Two roller arms swing on a fixed 7.95 mm shaft, and something has to keep them apart. The inner ends of their bushes stand 31.8 mm either side of the middle, which is your datum.

The same piece anchors a knife spring. The spring hooks into a closed wire ring, 14.4 mm inside and 1.6 mm thick, which goes round your piece at the middle. The ring must slip on from one end and then stay in place while the spring pulls it square to the shaft with 7 to 13 N. The pull's direction shifts by up to 18 degrees as the knife moves.

The arms rock with every carton and must never bind. Expect dust and no lubricant. Quantity: 400 a year.

This is a spacer with a seat for a ring, turned from acetal rod. Acetal slides dry against the shaft and the bush ends, and at 400 a year a mould wouldn't pay.

The gap between the bushes is 63.6 mm. The sleeve is 63.2 mm long, so 0.4 mm of play keeps the arms free. Its 8.2 mm bore goes loosely over the 7.95 mm shaft.

The ring sets the outside. At 14 mm diameter, the 14.4 mm ring slips over from an end. A groove at the middle, 2 mm wide and 11 mm across its floor, takes the 1.6 mm wire. Once the spring pulls, the ring shifts 1.7 mm off centre and its far side drops to the groove's floor, so it can't walk along the sleeve. Under the groove 1.4 mm of wall remains, enough for 13 N pressing it against the shaft.

CAD program (FreeCAD, mm):

```python
"""Exit pivot sleeve."""

import FreeCAD as App
import Part
from FreeCAD import Vector

BREAK = 0.3  # lead-in on turned ends
BUSH_L = 4
BUSH_T = 1
SLEEVE_BORE, SLEEVE_PLAY = 8.2, 0.4
ARM_T = 2.5
ARM_X = 32.3  # inside of the exit and knife arms
EXIT_SLEEVE_D = 14
RING_GROOVE_D = 11
RING_GROOVE_W = 2


def sleeve(d, room, bore=SLEEVE_BORE):
    """Stands about z = 0, in a gap of this width."""
    length = room - SLEEVE_PLAY
    base = Vector(0, 0, -length / 2)
    tube = Part.makeCylinder(d / 2, length, base)
    tube = tube.cut(Part.makeCylinder(bore / 2, length, base))
    rims = [e for e in tube.Edges if isinstance(e.Curve, Part.Circle)]
    return tube.makeChamfer(BREAK, rims)


ARM_BUSH_END = ARM_X + ARM_T + BUSH_T - BUSH_L

tube = sleeve(EXIT_SLEEVE_D, 2 * ARM_BUSH_END)
groove_base = Vector(0, 0, -RING_GROOVE_W / 2)
groove = Part.makeCylinder(EXIT_SLEEVE_D, RING_GROOVE_W, groove_base)
groove = groove.cut(Part.makeCylinder(RING_GROOVE_D / 2, RING_GROOVE_W, groove_base))

result = tube.cut(groove)
Part.show(result)
```
